A palletizing robot stands on a steel column, and this part is the column's top, on which the robot is bolted.

Datum: centre of the top face.
- Below: a round steel tube, 660 outside and 12 thick, cut to suit this part.
- Above: the robot's cast foot, 720 square with 120 cut off each corner. It bears on its four corners only. Each corner has two 22 holes, 388 out along the diagonal and 56 apart. Two 16 dowel holes lie at opposite corners, 390 out and 72 to the side, anticlockwise from above. They are reamed together with this part's.
- Through the middle: a loop of cables that reaches 262 from the centre.

The robot tilts the joint with up to 20 kN m and can twist it with 28 kN m when it hits its end stop. Indoors, flour dust. 60 a year.

The part has to weld to the tube, so it is S235 plate, flame-cut, with no tooling to pay for at 60 a year. The outline repeats the foot above, which puts metal under all four corners.

Tilting about a diagonal loads four bolts at 388: 20 / (4 x 0.388) = 13 kN each. A pair pulls 58 outside the tube's surface. On a strip 170 wide and 30 thick that gives 2 x 13,000 x 58 / 25,500 = 59 MPa, so 30 is enough.

The bore is 560, which leaves 18 beside the cables and a ledge inside the tube. Four counterbored 6.6 holes in that ledge hold the plate while it is machined.

Welding pulls the plate out of flat. It is therefore cut thicker and its top faced afterwards. Only then are the eight 22 holes drilled and the two 16 dowel holes reamed, 21 deep, so they are true to the finished face. The dowel holes are reamed through the robot's foot while it is bolted on: they lie 793 apart, and reamed separately they would not line up for tight dowels.

CAD program (FreeCAD, mm):

```python
"""Column flange. The origin is the centre of its underside; the top face, the brief's datum, is at Z 30."""

import FreeCAD as App
import Part
from FreeCAD import Vector

COLUMN_BORE = 560
FLANGE_W, FLANGE_CUT, FLANGE_T = 720, 120, 30
CORNER_BOLT_R, CORNER_BOLT_GAP, CORNER_DOWEL = 388, 56, (390, 72)
UP = Vector(0, 0, 1)
CLEARANCE = {3: 3.4, 4: 4.5, 5: 5.5, 6: 6.6, 8: 9, 10: 11, 12: 13.5, 16: 17.5, 20: 22}
DRILL_POINT = 0.6  # height of a 118 degree point over its radius


def turned(x, y, z, angle):
    return App.Rotation(UP, angle).multVec(Vector(x, y, z))


def ring(r, count, z=0, start=0):
    return [turned(r, 0, z, start + k * 360 / count) for k in range(count)]


def spun(profile):
    """A half section turned about Z."""
    points = [Vector(r, 0, z) for r, z in profile]
    face = Part.Face(Part.makePolygon(points + points[:1]))
    return face.revolve(Vector(0, 0, 0), UP, 360)


def drilled(spots, d, depth, sink=0):
    """Cutters for holes that go down from their spots, each with a drill point."""
    r = d / 2
    mouth = [(sink / 2, 0), (r, r - sink / 2)] if sink else [(r, 0)]
    tool = spun([(0, 0), *mouth, (r, -depth), (0, -depth - r * DRILL_POINT)])
    return [tool.translated(spot) for spot in spots]


def clear(spots, thread, depth):
    return drilled(spots, CLEARANCE[thread], depth + 1)


def reamed(spots, d, depth):
    return drilled(spots, d, depth + 0.6, sink=d + 2)


def corner_bolts(z):
    return [turned(CORNER_BOLT_R, y, z, 45 + 90 * k) for k in range(4) for y in (-CORNER_BOLT_GAP / 2, CORNER_BOLT_GAP / 2)]


def corner_dowels(z):
    return [turned(*CORNER_DOWEL, z, turn) for turn in (45, 225)]


def cut_square(t):
    a, b = FLANGE_W / 2, FLANGE_W / 2 - FLANGE_CUT
    corners = [Vector(x, y, 0) for x, y in ((a, -b), (a, b), (b, a), (-b, a), (-a, b), (-a, -b), (-b, -a), (b, -a))]
    body = Part.Face(Part.makePolygon(corners + corners[:1])).extrude(UP * t)
    upright = [e for e in body.Edges if e.BoundBox.ZLength > t / 2]
    return body.makeFillet(20, upright)


def sunk_tooling(spots, t):
    """Holes for the screws that hold a plate on the machine while it is faced"""
    return clear(spots, 6, t) + drilled(spots, 14, 6)


FLANGE_TOOLING = sunk_tooling(ring(COLUMN_BORE / 2 + 20, 4, FLANGE_T, 45), FLANGE_T)
COLUMN_FLANGE_HOLES = clear(corner_bolts(FLANGE_T), 20, FLANGE_T) + reamed(corner_dowels(FLANGE_T), 16, 21)

result = cut_square(FLANGE_T).cut(Part.makeCylinder(COLUMN_BORE / 2, FLANGE_T + 2, Vector(0, 0, -1)))
for cutter in COLUMN_FLANGE_HOLES + FLANGE_TOOLING:
    result = result.cut(cutter)
result = result.removeSplitter()
Part.show(result)
```
